Pressing this part wakes or stops a toy quadcopter. It passes a finger's push through the top cover to a small switch.

Datum: the top of the switch's stem at rest, z up, on the stem's axis.

- Stem: 3.5 mm diameter, travel 0.25 mm, 1.6 N. The switch's body begins at z = -0.8.
- Cover: a 6.2 mm hole on the axis, underside at z = 1.45, top at z = 2.4.
- At rest the button is flush with the cover and must not load the switch.
- It may not fall out when the craft flies or lands upside down, and must stay centred on the stem.
- Clear room under the cover: 12 mm across.
- It is dropped onto the switch by hand before the cover goes on.
- 200,000 a year.

The button needs no fastening if the cover traps it. It is a turned shape in moulded ABS: a 6 mm head for the 6.2 mm hole and a 7.6 mm flange below, too large to pass. The flange's shoulder lies at z = 1.15, which leaves 0.3 mm under the cover. That play keeps the cover from pressing the switch shut when the parts vary.

A skirt reaches 0.4 mm down round the stem, with a 3.6 mm bore that widens at its mouth. It centres the button while the cover is still off. Fully pressed, it comes to z = -0.65 and stays 0.15 mm clear of the switch's body.

The top is at z = 2.4, flush, with a 0.2 mm bevel. The mould parts at the flange's shoulder, so head and skirt draw straight out, and the gate's mark hides under the cover.

CAD program (OpenSCAD, mm):

```openscad
// Power button.

$fn = 96;

WALL = 0.9;
COVER_WALL = 0.95;
PLAY = 0.1;  // by which the skirt's bore is wider than the stem, in diameter
COVER_Z = 38.5;
BUTTON_D = 6;
BUTTON_FLANGE = 7.6;
BUTTON_PLAY = 0.3;
BUTTON_SKIRT = 0.4;  // centres it on the switch's stem
BOARD_T = 0.8;
BOARD_Z = 31;
BOARD_TOP = BOARD_Z + BOARD_T;
SWITCH_H = 4.3;
SWITCH_STEM_D = 3.5;
BUTTON_SHOULDER = COVER_Z - COVER_WALL - BUTTON_PLAY - BOARD_TOP - SWITCH_H;

under = BUTTON_SHOULDER;
top = COVER_Z - BOARD_TOP - SWITCH_H;
stem = (SWITCH_STEM_D + PLAY) / 2;

module button() {
    rotate_extrude()
        polygon([
            [0, 0],
            [stem, 0],
            [stem + 0.2, -BUTTON_SKIRT],
            [stem + 1.1, -BUTTON_SKIRT],
            [stem + 1.2, under - WALL],
            [BUTTON_FLANGE / 2, under - WALL],
            [BUTTON_FLANGE / 2, under],
            [BUTTON_D / 2, under],
            [BUTTON_D / 2, top - 0.2],
            [BUTTON_D / 2 - 0.2, top],
            [0, top]
        ]);
}

button();
```
